- Ends the turn of a robot's first axis. It hangs from the turning frame and is pushed aside by a fixed lug, until it jams 22° from upright on either side.
- Datum: the hinge, a hardened 12 mm dowel lying radially, 175 mm from the turning axis.
- Pocket in the frame: 40.8 mm wide along the dowel and 67.4 mm long across it, centred on the datum, with its roof 22 mm above the datum. Its mouth, 30 mm below, is the edge that the pin jams against.
- The lug's top is 94 mm below the datum. Fixed ribs, which the pin must pass, begin at 121 mm below.
- Load at the lug: 2,400 Nm of drive torque at 175 mm, or 13.7 kN. Impact comes on top.
- Quantity: 1,500 a year.

A round pin of 40 mm fills the pocket's width with 0.8 mm to spare and jams alike on both sides, so it is turned from C45 bar and cross-drilled 12.1 mm for the dowel.

It works as a lever over the pocket's mouth. The bending moment there is 13.7 kN × 64 mm = 877 Nm; over a section modulus of 6,283 mm³ that is 140 MPa, well below the yield of C45. What it bears in an impact is to be tested.

The pin is 126 mm long. Only 14 mm stand above the hinge: tilted by 22°, the upper corner rises to 20.5 mm, under the roof at 22. Below, it hangs 112 mm down. That overlaps the lug by 18 mm, and even the swinging corner, at 114 mm, stays clear of the ribs.

The model, in build123d:

```python
"""Stop pin. Its axis is z, upward; the hinge, the brief's datum, lies along x at z = 262."""

import math
from typing import NamedTuple
from build123d import *

STOCK = 3  # on cast faces that are machined
LEAD = 0.5  # lead-in chamfer of seats and shafts
O_RING_GROOVE = (1.6, 2.7)
CORD_GROOVE = (1.5, 3)  # milled; the cord is squeezed by a quarter
RING_LEAD = (1, 30)
DRILL_POINT = 140
REACH = 155  # a seat or a flat is clear this far above its level
CENTRE = (0, 0)


def ring(radius, count, first=0, about=CENTRE, step=None):
    """Spots on a circle."""
    angles = [math.radians(first + k * (step or 360 / count)) for k in range(count)]
    return tuple((about[0] + radius * math.cos(a), about[1] + radius * math.sin(a)) for a in angles)


def polar(radius, angle, about=CENTRE):
    return ring(radius, 1, angle, about)[0]


def sign(side):
    return 1 if side[0] == "+" else -1


def opposite(side):
    return "+-"[side[0] == "+"] + side[1]


def point(axis, spot, level):
    u, v = spot
    return {"X": (level, u, v), "Y": (u, level, v), "Z": (u, v, level)}[axis[-1]]


def plane(axis, level):
    return {"X": Plane.YZ.offset(level), "Y": Plane.XZ.offset(-level), "Z": Plane.XY.offset(level)}[axis[-1]]


def facing(side, spot, level):
    """The place of a part whose own z points to that side."""
    return Plane(point(side, spot, level), x_dir=point(side, (1, 0), 0), z_dir=point(side, CENTRE, sign(side))).location


class Seat(NamedTuple):
    """Round faces, bores and counterbores, cut down to a level. mouth: the level of a fit's lead-in; steep: an O-ring goes in."""
    side: str
    spots: tuple
    d: float
    level: float
    mouth: float = None
    steep: bool = False

    @property
    def lead(self):
        """Width and depth of the lead-in."""
        return (RING_LEAD[0], RING_LEAD[0] / math.tan(math.radians(RING_LEAD[1]))) if self.steep else (LEAD, LEAD)


class Mouth(Seat):
    """Only the lead-in of a bore that is cut from its other end."""


class BackFace(Seat):
    """A round face that looks away from the spindle, cut through the bore in its middle."""


class Flat(NamedTuple):
    """A milled face or opening: u0, u1, v0, v1 with round corners."""
    side: str
    box: tuple
    level: float
    r: float = 12


class Groove(Flat):
    """A groove, as for a sealing cord: box and r are its middle line, level its floor."""


class Slot(NamedTuple):
    """A keyway or notch between two spots, milled from a level with a cutter of its width."""
    side: str
    spots: tuple
    level: float
    d: float
    depth: float


class Holes(NamedTuple):
    """Drilled from a level; with a pitch they are tapped to their depth."""
    side: str
    spots: tuple
    level: float
    d: float
    depth: float
    pitch: float = 0
    reamed: bool = False
    tip: float = DRILL_POINT


class Gear(NamedTuple):
    module: float
    teeth: int
    start: float
    end: float
    backlash: float = 0.025  # off each tooth

    @property
    def r(self):
        return self.module * self.teeth / 2

    @property
    def tip(self):
        return self.r + self.module


def oblong(u0, u1, v0, v1, r):
    """An outline is a belt round circles (u, v, r), anticlockwise; a negative radius is a hollow."""
    return tuple(dict.fromkeys(((u0 + r, v0 + r, r), (u1 - r, v0 + r, r), (u1 - r, v1 - r, r), (u0 + r, v1 - r, r))))


STOP_PIN = (40, 150, 276)
STOP_PIVOT = 262
STOP_DOWEL = (12, 75, 137)  # diameter, length, inner end


def tangents(circles):
    """The straight runs of a belt round circles."""
    runs = []
    for (u0, v0, r0), (u1, v1, r1) in zip(circles, circles[1:] + circles[:1]):
        normal = math.atan2(v1 - v0, u1 - u0) - math.acos((r0 - r1) / math.hypot(u1 - u0, v1 - v0))
        runs.append(((u0 + r0 * math.cos(normal), v0 + r0 * math.sin(normal)), (u1 + r1 * math.cos(normal), v1 + r1 * math.sin(normal)), normal))
    return runs


def belt(axis, level, circles, inset=0):
    circles = [(u, v, r - inset) for u, v, r in circles]
    with BuildSketch(plane(axis, level)) as outline:
        if len(circles) == 1:
            with Locations(circles[0][:2]):
                Circle(circles[0][2])
        else:
            runs = tangents(circles)
            with BuildLine():
                for (u, v, r), before, after in zip(circles, runs[-1:] + runs, runs):
                    sweep = (after[2] - before[2]) % math.tau - (math.tau if r < 0 else 0)
                    ThreePointArc(before[1], polar(r, math.degrees(before[2] + sweep / 2), (u, v)), after[0])
                    Line(after[0], after[1])
            make_face()
    return outline.sketch


def polygon(on, corners):
    """A sketch through (u, v) or (u, v, corner radius)."""
    with BuildSketch(on) as outline:
        with BuildLine():
            Polyline(*[c[:2] for c in corners], close=True)
        make_face()
        for c in corners:
            if len(c) > 2:
                fillet(outline.vertices().sort_by_distance((*c[:2], 0))[0], c[2])
    return outline.sketch


def broken(profile, lead=LEAD):
    """A turned profile (radius, level) with a lead-in on each outside corner."""
    area = sum(a[0] * b[1] - b[0] * a[1] for a, b in zip(profile, profile[1:] + profile[:1]))
    points = []
    for a, b, c in zip(profile[-1:] + profile, profile, profile[1:] + profile[:1]):
        back, on = Vector(a) - Vector(b), Vector(c) - Vector(b)
        if b[0] > 3.5 and on.cross(back).Z * area > 0 and abs(on.dot(back)) < 1e-6 and min(back.length, on.length) > 2.2 * lead:
            points += [tuple(Vector(b) + way.normalized() * lead)[:2] for way in (back, on)]
        else:
            points.append(b)
    return tuple(points)


def turned(axis, profile, spot=CENTRE, mode=Mode.ADD):
    """Revolves (radius, level) about an axis through a spot."""
    along, across = Vector(point(axis, CENTRE, 1)), Vector(point(axis, (1, 0), 0))
    on = Plane(point(axis, spot, 0), x_dir=across, z_dir=across.cross(along))
    revolve(polygon(on, profile), Axis(on.origin, along), mode=mode)


def sleeve(inner, outer, start, end):
    return ((inner / 2, start), (outer / 2, start), (outer / 2, end), (inner / 2, end))


def prism(axis, circles, start, end, mode=Mode.ADD):
    extrude(belt(axis, start, circles), abs(end - start), dir=point(axis, CENTRE, end - start), mode=mode)


def o_ring_groove(axis, seat, level):
    turned(axis, sleeve(seat - 2 * O_RING_GROOVE[0], seat + 1, level - O_RING_GROOVE[1] / 2, level + O_RING_GROOVE[1] / 2), mode=Mode.SUBTRACT)


def bored_profile(feature):
    """What a feature takes away round each of its spots: (radius, height above its level)."""
    r = feature.d / 2
    if isinstance(feature, Seat):
        if feature.mouth is None:
            return sleeve(0, feature.d, 0, REACH)
        mouth = abs(feature.mouth - feature.level)
        if isinstance(feature, Mouth):
            return ((0, 0), (r + feature.lead[0] * (1 - mouth / feature.lead[1]), 0), (r + feature.lead[0], mouth), (0, mouth))
        return ((0, 0), (r, 0), (r, mouth - feature.lead[1]), (r + feature.lead[0], mouth), (0, mouth))
    core = r - feature.pitch / 2
    depth = feature.depth + 2 * feature.pitch
    thread = ((core, -feature.depth), (r, -feature.depth)) if feature.pitch else ()
    return ((0, -depth - core / math.tan(math.radians(feature.tip / 2))), (core, -depth), *thread, (r, 1), (0, 1))


def cutters(feature):
    """The solids that a feature takes away."""
    if isinstance(feature, BackFace):
        return cutters(Seat(opposite(feature.side), *feature[1:]))
    with BuildPart() as cutter:
        if isinstance(feature, Groove):
            for inset, mode in ((-CORD_GROOVE[1] / 2, Mode.ADD), (CORD_GROOVE[1] / 2, Mode.SUBTRACT)):
                extrude(belt(feature.side, feature.level, oblong(*feature.box, feature.r), inset), CORD_GROOVE[0] + 1, dir=point(feature.side, CENTRE, sign(feature.side)), mode=mode)
        elif isinstance(feature, Flat):
            prism(feature.side, oblong(*feature.box, feature.r), feature.level, feature.level + sign(feature.side) * REACH)
        elif isinstance(feature, Slot):
            prism(feature.side, [(*spot, feature.d / 2) for spot in feature.spots], feature.level - sign(feature.side) * feature.depth, feature.level + sign(feature.side) * STOCK)
        else:
            turned("Z", bored_profile(feature))
    return [cutter.part] if isinstance(feature, (Flat, Slot)) else [facing(feature.side, spot, feature.level) * cutter.part for spot in feature.spots]


def machine(features):
    """Takes milled faces, seats and holes out of the piece that is being built: first the faces, then the holes."""
    for kinds in ((Flat, Seat), (Holes, Slot)):
        if tools := [tool for feature in features if isinstance(feature, kinds) for tool in cutters(feature)]:
            add(tools, mode=Mode.SUBTRACT)


def flank(module, teeth, backlash):
    """One flank of an involute tooth from root to tip: (radius, degrees from the tooth's middle)."""
    r, pressure = module * teeth / 2, math.radians(20)
    base, root = r * math.cos(pressure), r - 1.25 * module
    involute = lambda radius: math.tan(math.acos(base / radius)) - math.acos(base / radius)
    half = (math.pi * module / 2 - backlash) / (2 * r) + involute(r)
    start = max(base, root)
    points = [(radius, math.degrees(half - involute(radius))) for radius in (start + (r + module - start) * f for f in (0, 0.15, 0.4, 0.7, 1))]
    return [(root, points[0][1])] * (root < base) + points


def toothed(axis, gear):
    """Cuts the teeth into a turned blank; one stands on the first cross axis."""
    side, step = flank(gear.module, gear.teeth, gear.backlash), 360 / gear.teeth
    fall, rise = [polar(radius, angle) for radius, angle in side], [polar(radius, step - angle) for radius, angle in side]
    with BuildPart(mode=Mode.PRIVATE) as gap:
        with BuildSketch(plane(axis, gear.start - 1)):
            with BuildLine():
                for points in (fall, rise):
                    Spline(*points[-5:])
                    if len(points) > 5:
                        Line(*points[:2])
                Polyline(fall[-1], polar(gear.tip + 1, step / 2), rise[-1])
                Line(fall[0], rise[0])
            make_face()
        extrude(amount=gear.end - gear.start + 2, dir=point(axis, CENTRE, 1))
    add([Rot(*point(axis, CENTRE, k * step)) * gap.part for k in range(gear.teeth)], mode=Mode.SUBTRACT)


class Turned(NamedTuple):
    axis: str
    profile: tuple
    cuts: tuple = ()
    gear: Gear = None
    groove: tuple = None  # of an O-ring: the bore that it seals, and its level
    waist: tuple = None  # a recess with flanks of 45 degrees: diameter, start and end of its floor


def steps(bore, *diameters):
    """A stepped profile. bore and each of diameters: (d, start, end), in rising order; bore may be a list of them, or None."""
    outside = [(d / 2, level) for d, start, end in diameters for level in (start, end)]
    bores = [(0, diameters[0][1], diameters[-1][2])] if bore is None else bore if isinstance(bore, list) else [bore]
    return (*outside, *[(d / 2, level) for d, start, end in bores[::-1] for level in (end, start)])


STOP = Turned("Z", steps(None, STOP_PIN), (Holes("+X", ((0, STOP_PIVOT),), STOP_PIN[0] / 2, STOP_DOWEL[0] + 0.1, STOP_PIN[0] + 1),))
spec = STOP

with BuildPart() as piece:
    turned(spec.axis, broken(spec.profile))
    if spec.gear:
        toothed(spec.axis, spec.gear)
    if spec.groove:
        o_ring_groove(spec.axis, *spec.groove)
    if spec.waist:
        d, start, end = spec.waist
        turned(spec.axis, ((d / 2, start), (d / 2, end), (d / 2 + 15, end + 15), (d / 2 + 15, start - 15)), mode=Mode.SUBTRACT)
    machine(spec.cuts)

result = piece.part
```
